Four of these carry a 25 kg drone on two skids. Datum: the drone's centre, in the plane of its arms; x forward, y sideways, z up. Take the front left one; the others are its reflections.

At the top it goes 40 mm deep into a clamp with a 16 mm round bore. The bore's inner end is at (132, 123, -8), and it points straight sideways and 32 degrees down. Its mouth is at y 157. At the bottom it enters a joint, also with a 16 mm round bore, that sits on the skid. The skid's axis runs along x through (168, 455, -378). The joint's bore points from there to (132, 406, -185). Measured along the bore, its mouth is 40 mm from the skid's axis, and you may come within 11.5 mm of that axis.

A hard landing pushes the foot up with 300 N. It must not stay bent after that. Every gram costs payload. Wet grass, stones, frost. 240 a year.

Both ends are 16 mm round and lie at an angle to each other, so one bent tube does the whole job, with no joint at the knee.

The largest moment is at the clamp's mouth: 300 N x 298 mm = 89 N m. A 16 x 2 mm tube has a section modulus of 275 mm³, so the stress is 325 MPa. 6061 would yield at about 275 MPa. 7075-T6 yields at about 500 MPa, so I use that, at 0.13 kg a leg.

The two ends differ by about 45 degrees. The bend's radius is 160 mm, ten times the diameter, because 7075 cracks in tight bends. The straight part above the bend is about 267 mm and the one below about 125 mm, so both clamps hold straight tube.

The single bend lies in one plane. Turning the leg in its clamp gives the foot its 36 mm forward or back, so one part serves all four corners.

CAD program (build123d, mm):

```python
"""Leg. The origin is the middle of its top end, not the drone's centre; the upper part runs along +x, and the bend turns toward +y."""

import math
from build123d import *

LEG_D, LEG_WALL, LEG_X, LEG_SLOPE, LEG_KNEE, LEG_BEND = 16, 2, 132, 32, 406, 160
FOOT_X = 168
SKID_Y = 455
SKID_Z = -378
BRACKET_Y = 120
BRACKET_Z = -6
SOCKET_START = 4
TEE_SEAT = 11.5
CUT = Mode.SUBTRACT


def polar(radius, angle):
    return radius * math.cos(math.radians(angle)), radius * math.sin(math.radians(angle))


def turned(point, angle):
    c, s = polar(1, angle)
    return point[0] * c - point[1] * s, point[0] * s + point[1] * c


def on_socket(along, above=0):
    """A point of a leg bracket's side view, from its place along and above the leg's axis."""
    y, z = turned((along, above), -LEG_SLOPE)
    return y, z + BRACKET_Z


def leg_points(sx, sy):
    """Top, knee and foot of a leg's axis."""
    y, z = on_socket(SOCKET_START)
    knee = BRACKET_Z - (LEG_KNEE - BRACKET_Y) * math.tan(math.radians(LEG_SLOPE))
    return Vector(sx * LEG_X, sy * (BRACKET_Y + y), z), Vector(sx * LEG_X, sy * LEG_KNEE, knee), Vector(sx * FOOT_X, sy * SKID_Y, SKID_Z)


LEG_THIGH, LEG_SHIN = (b - a for a, b in zip(leg_points(1, 1), leg_points(1, 1)[1:]))
LEG_ANGLE = LEG_THIGH.get_angle(LEG_SHIN)

with BuildPart() as leg:
    with BuildLine():
        FilletPolyline((0, 0), (LEG_THIGH.length, 0), Vector(LEG_THIGH.length, 0) + Vector(*polar(LEG_SHIN.length - TEE_SEAT, LEG_ANGLE)), radius=LEG_BEND)
    with BuildSketch(Plane.YZ):
        Circle(LEG_D / 2)
        Circle(LEG_D / 2 - LEG_WALL, mode=CUT)
    sweep()

result = leg.part
```
